Operators must read a generator's controller, 245 × 180 mm, without opening the canopy, through the door that closes the service opening of 885 × 1,410 mm in front of it; one a set, 200 a year. Measured from the opening's hinge edge, its mid-height and the outer face inward, the controller's middle is at 418 mm, 329 mm up and 73 mm in; the hinges' M6 studs are at 40 mm, 560 and 610 mm above and below; the latch's body, 89 × 75 mm, is centred at 800 mm, with M5 studs 42 mm up and down at 742 mm and 47 mm at 800 mm. The seal's bulb lies 8 to 22 mm inside the opening's edge and is met at 28 mm depth, along top and bottom by separate stiffening rails; a glazing strip covers 8 mm of sheet and hides 14 mm of the window all round, and driving rain must stay out.

I fold the door from 1.5 mm DC01 after laser cutting, since 200 a year pay for no press tool. It measures 879 × 1,404 mm, which leaves a gap of 3 mm all round, and is 28 mm deep. The upright edges turn in again by 22 mm. These returns reach 25 mm into the opening and so cover the whole of the seal's bulb. Top and bottom have plain flanges of 23.5 mm, because the rails behind them carry the sealing face on.

The window is cut 349 × 294 mm, centred on the controller. Less the strip's 14 mm a side, 321 × 266 mm stay clear. That is 38 mm more than the controller at each side and 43 mm above and below, so it can still be read at an angle although it sits 73 mm back. The corners have a radius of 87 mm, round which the rubber strip bends without a cut.

The latch's cut-out, 90 × 76 mm, gives its body 0.5 mm of play on each side.

The part in build123d (millimetres):

```python
"""Window door, drawn upside down: x from the opening's hinge edge, y inward from the outer face, z downward from mid-height."""

import math
from build123d import *

CLEAR = {4: 4.5, 5: 5.5, 6: 6.6, 8: 9, 10: 11, 12: 13.5, 16: 17.5}
DECK = 400  # top of the skid, foot of the canopy
PLENUM_W, NARROW_W, BAY_W, POST_W = 1010, 500, 885, 250
BAY_X = (PLENUM_W + NARROW_W, PLENUM_W + NARROW_W + BAY_W + POST_W)
INTAKE_X = BAY_X[1] + BAY_W
SILL_H = 110
BAY_H = 1410
SKIN, SKIN_BEND = 1.5, 2.5  # sheet and inner bend radius
DOOR_GAP = 3
DOOR_DEPTH = 28
DOOR_RETURN = 22
DOOR_Z = DECK + SILL_H + BAY_H / 2
HINGE_Z = 585
HINGE_STUD_X, HINGE_STUD_Z = (-20, 40), (-25, 25)
LATCH_X = 790
LATCH_CUTOUT = (90, 76)
LATCH_CUTOUT_X = 10
LATCH_STUDS = [(-48, -42), (-48, 42), (10, -47), (10, 47)]
WINDOW_X, WINDOW_Z, WINDOW_W, WINDOW_H, WINDOW_R = 3112, 1544, 365, 310, 95
WINDOW_GRIP = 8
WINDOW_AT = (INTAKE_X - WINDOW_X, DOOR_Z - WINDOW_Z)  # x and z of the window's middle; z is negative above mid-height
PLANES = {"X": Plane.YZ, "Y": Plane.XZ, "Z": Plane.XY}
RIGHT, FAR, UP = Vector(1, 0, 0), Vector(0, 1, 0), Vector(0, 0, 1)
WAYS = {"X": RIGHT, "Y": FAR, "Z": UP}
CUT = Mode.SUBTRACT
BOTH = (-1, 1)


def rounded_path(points, radii, closed):
    """Lines through the points, with an arc of the given radius at each corner."""
    corners = []
    for k, (here, radius) in enumerate(zip(points, radii)):
        if not radius:
            corners.append((here,))
            continue
        back, ahead = (points[k - 1] - here).normalized(), (points[(k + 1) % len(points)] - here).normalized()
        half = math.acos(back.dot(ahead)) / 2
        crown = here + (back + ahead).normalized() * (radius / math.sin(half) - radius)
        corners.append((here + back * radius / math.tan(half), crown, here + ahead * radius / math.tan(half)))
    edges = []
    for corner, following in zip(corners, corners[1:] + [corners[0] if closed else corners[-1]]):
        if len(corner) == 3:
            edges.append(Edge.make_three_point_arc(*corner))
        if (following[0] - corner[-1]).length > 1e-6:
            edges.append(Edge.make_line(corner[-1], following[0]))
    return Wire(edges)


def outline(points):
    """A sketch with corners (u, v) or (u, v, radius)."""
    return Face(rounded_path([Vector(*p[:2]) for p in points], [p[2] if len(p) > 2 else 0 for p in points], True))


def rect(w, h, radius=0):
    return outline([(u * w / 2, v * h / 2, radius) for u, v in ((-1, -1), (1, -1), (1, 1), (-1, 1))])


def disc(d, bore=0):
    return Face(Wire.make_circle(d / 2), [Wire.make_circle(bore / 2)] if bore else [])


def pattern(sketch, places):
    return [Pos(*place) * sketch for place in places]


def pad(axis, sketches, start, end, mode=Mode.ADD):
    """Extrudes one sketch or several along an axis, from start to end."""
    place = Pos(WAYS[axis] * start) * PLANES[axis].location
    faces = [place * sketch for sketch in (sketches if isinstance(sketches, list) else [sketches])]
    extrude(faces, amount=abs(end - start), dir=WAYS[axis] * math.copysign(1, end - start), mode=mode)


def pocket(axis, sketches, start, end):
    pad(axis, sketches, start, end, CUT)


def drill(axis, places, d, start, end):
    pocket(axis, pattern(disc(d), places), start, end)


def folded_section(line, t, radius):
    """The section of a folded sheet: its metal lies left of the line, and each corner is a bend."""
    points = [Vector(*p) for p in line]
    ways = [(b - a).normalized() for a, b in zip(points, points[1:])]
    face, back = [], []
    for point, before, after in zip(points, [ways[0], *ways], [*ways, ways[-1]]):
        behind = point + UP.cross(before + after) * t / (1 + before.dot(after))
        bend = before.cross(after).Z
        radii = (0, 0) if abs(bend) < 1e-9 else (radius + t, radius) if bend > 0 else (radius, radius + t)
        face.append((point.X, point.Y, radii[0]))
        back.append((behind.X, behind.Y, radii[1]))
    return outline(face + back[::-1])


def fold(axis, line, start, end, t=SKIN, radius=None):
    """Sheet folded about an axis. Two folds that share a face make a tray with open corners."""
    pad(axis, folded_section(line, t, radius or (SKIN_BEND if t == SKIN else t)), start, end)


BEND = SKIN_BEND + SKIN  # outer radius: flanges stop this far short of a corner


def hinge_holes(x, middle):
    drill("Y", [(x, middle + s * HINGE_Z + z) for s in BOTH for z in HINGE_STUD_Z], CLEAR[6], 0, SKIN)


def make_door():  # the corners are welded shut and ground before coating
    left, right, half = DOOR_GAP, BAY_W - DOOR_GAP, BAY_H / 2 - DOOR_GAP
    short = DOOR_DEPTH - BEND - 0.5
    with BuildPart() as door:
        fold("Z", [(left + DOOR_RETURN, DOOR_DEPTH), (left, DOOR_DEPTH), (left, 0), (right, 0), (right, DOOR_DEPTH), (right - DOOR_RETURN, DOOR_DEPTH)], BEND - half, half - BEND)
        fold("X", [(short, half), (0, half), (0, -half), (short, -half)], left + BEND, right - BEND)
        hinge_holes(HINGE_STUD_X[1], 0)
        pocket("Y", Pos(LATCH_X + LATCH_CUTOUT_X, 0) * rect(*LATCH_CUTOUT, 6), 0, SKIN)
        drill("Y", [(LATCH_X + x, z) for x, z in LATCH_STUDS], CLEAR[5], 0, SKIN)
    return door.part


def window_outline(inset):
    return rect(WINDOW_W - 2 * inset, WINDOW_H - 2 * inset, WINDOW_R - inset)


with BuildPart() as door:
    add(make_door())
    pocket("Y", Pos(*WINDOW_AT) * window_outline(WINDOW_GRIP), 0, SKIN)

result = door.part
```
